Dirty water leaves the squeegee of a floor scrubber robot through a hole in the deck above it, and a hose takes it on to the tank. Design the connector between hole and hose. Datum: the hole's centre on the deck's top face.

An O-ring, 20 inside and 5 thick, lies in that 29 mm hole, on a face 4.3 below the datum, and is pressed by your piece from above; the hole squeezes it inward, so it seals on a circle 24 across. Two M4 threads are at 30 left and 30 right of the centre.

The hose has a 25 bore. It must leave level, 73 above the deck, with its end 30 from the centre line, and point 36° forward of due left. As the tool rises and falls, the hose pulls with up to 30 N.

The passage must stay 19 or wider, as grit and hair go through. Suction reaches 12 kPa. Water and detergent run through it daily. Build quantity: 1,500 a year.

I mould it in polypropylene, which shrugs off detergent and lets dirt go easily. The loads allow it: 30 N at 73 mm is 2.2 N m on a riser about 29.5 outside and 21.5 inside, or 1.2 MPa. The flange's ears work harder. If the flange rocks on its edge, 16 from the line of the screws, each screw holds 2,190 / 16 / 2 = 68 N. That bends an ear, 23 wide and 4 thick beside the riser, with 68 x 15 = 1,020 N mm, or about 17 MPa. Polypropylene yields at about 30.

The flange is 4 thick and 32 across in the middle, so it covers the O-ring's hole, with an ear for each M4 screw. The flattened ring bears on a band nearly 2 wide, so the foot of the riser's bore must stay 1 a side inside the 24 mm sealing circle, and 0.25 more for the screws' play in their 4.5 holes. A bore of 21 at the corner with a taper of 1° would be 23.5 at the foot, only 0.2 a side inside the circle, and its edge would cut into the band. With 0.5° it would leave 0.9, which is still too little. So the bore is 20.2 at the corner and tapers 0.5°, which makes it 21.5 at the foot and leaves 1.25 a side.

One core forms the riser from below, and a slide forms the barb. Both bores taper to release them: the barb's by 1°, the riser's by 0.5°, which is enough in polypropylene if the core is polished lengthwise. They meet at the corner, where the riser is 20.2 and the barb about 20, so nothing is narrower than that. A dome closes the top and leads the flow round, with a small flat for the sprue.

The barb is 25 at its tip and grows toward the riser, so the hose tightens as it is pushed on. That grip alone doesn't hold the 30 N pull. Over its free 16 mm the barb grows only 0.6, which stretches a soft cuff (1.5 thick, modulus 10 MPa) by 1.1% on average and presses it on with about 17 N, so friction holds some 8 N. So a worm-drive hose clip, 9 wide, goes round the cuff. With only 100 N of tension in its band it presses the cuff on with 2π x 100 = 630 N, and friction then holds some 300 N. Its screw goes underneath, so that it strikes nothing above as the tool rises.

CAD program (CadQuery, mm):

```python
"""Squeegee elbow."""

import math
import cadquery as cq

DRAFT = 1
CLEAR = {2.2: 2.5, 2.9: 3.2, 3.5: 3.9, 4.2: 4.5, 3: 3.4, 4: 4.5, 5: 5.5, 6: 6.6, 8: 8.4, 10: 10.5}


def pairs(*points):
    """Each point and its mirror image across the centre line."""
    return [(side * x, *rest) for x, *rest in points for side in (1, -1)]


SHELF_TOP = 53
HOSE_D = 25
BARB_L = 30
LOW_ELBOW_Z, LOW_ELBOW_TURN, LOW_ELBOW_HOLES = 126, -36, 60
ELBOW_D, ELBOW_BORE, ELBOW_FLANGE, ELBOW_CROWN = 27, 21, (32, 12), 13.3  # at its corner; at the barb's tip; across the flange's middle and its ears; the flat for the sprue, over the corner
RISER_BORE, RISER_DRAFT = 20.2, 0.5  # at the corner; its foot stays inside the band on which the O-ring bears
EAR = 4


def tan(degrees):
    return math.tan(math.radians(degrees))


def polar(radius, degrees):
    return radius * math.cos(math.radians(degrees)), radius * math.sin(math.radians(degrees))


def domed(d, z0, z1, draft=DRAFT):
    """A drafted riser from z0, so wide at z1, where a dome closes it."""
    r = d / 2
    return (
        cq.Workplane("XZ")
        .moveTo(0, z0)
        .lineTo(r + (z1 - z0) * tan(draft), z0)
        .lineTo(r, z1)
        .threePointArc((r * math.sqrt(0.5), z1 + r * math.sqrt(0.5)), (0, z1 + r))
        .close()
        .revolve(360, (0, 0, 0), (0, 1, 0))
    )


def barb(tip_d, draft):
    """A round bar from the corner to the barb's tip, so wide at the tip; it narrows towards the tip by the draft."""
    corner, way = cq.Vector(0, 0, rise), cq.Vector(*polar(1, LOW_ELBOW_TURN), 0)
    return cq.Workplane(obj=cq.Solid.makeCone(tip_d / 2 + BARB_L * tan(draft), tip_d / 2, BARB_L, corner, way))


rise, pitch, screw = LOW_ELBOW_Z - SHELF_TOP, LOW_ELBOW_HOLES, 4

(middle, ear), ears = (d / 2 for d in ELBOW_FLANGE), pairs((pitch / 2, 0))
lean = 90 - math.degrees(math.asin((middle - ear) / (pitch / 2)))
(x0, y0), (x1, y1) = polar(middle, lean), polar(ear, lean)
x1 += pitch / 2

flange = (
    cq.Workplane("XY")
    .moveTo(x1, y1)
    .lineTo(x0, y0)
    .threePointArc((0, middle), (-x0, y0))
    .lineTo(-x1, y1)
    .threePointArc((-pitch / 2 - ear, 0), (-x1, -y1))
    .lineTo(-x0, -y0)
    .threePointArc((0, -middle), (x0, -y0))
    .lineTo(x1, -y1)
    .threePointArc((pitch / 2 + ear, 0), (x1, y1))
    .close()
    .extrude(EAR, taper=DRAFT)
)
crown = cq.Workplane("XY", origin=(0, 0, rise + ELBOW_CROWN)).rect(ELBOW_D, ELBOW_D).extrude(ELBOW_D)
screw_holes = cq.Workplane("XY").pushPoints(ears).circle(CLEAR[screw] / 2).extrude(EAR, taper=-DRAFT)

result = (
    flange
    .union(domed(ELBOW_D, 0, rise))
    .cut(crown)
    .union(barb(HOSE_D, DRAFT))  # a hose clip holds the cuff on it
    .cut(domed(RISER_BORE, 0, rise, RISER_DRAFT))
    .cut(barb(ELBOW_BORE, -DRAFT))
    .cut(screw_holes)
)
```
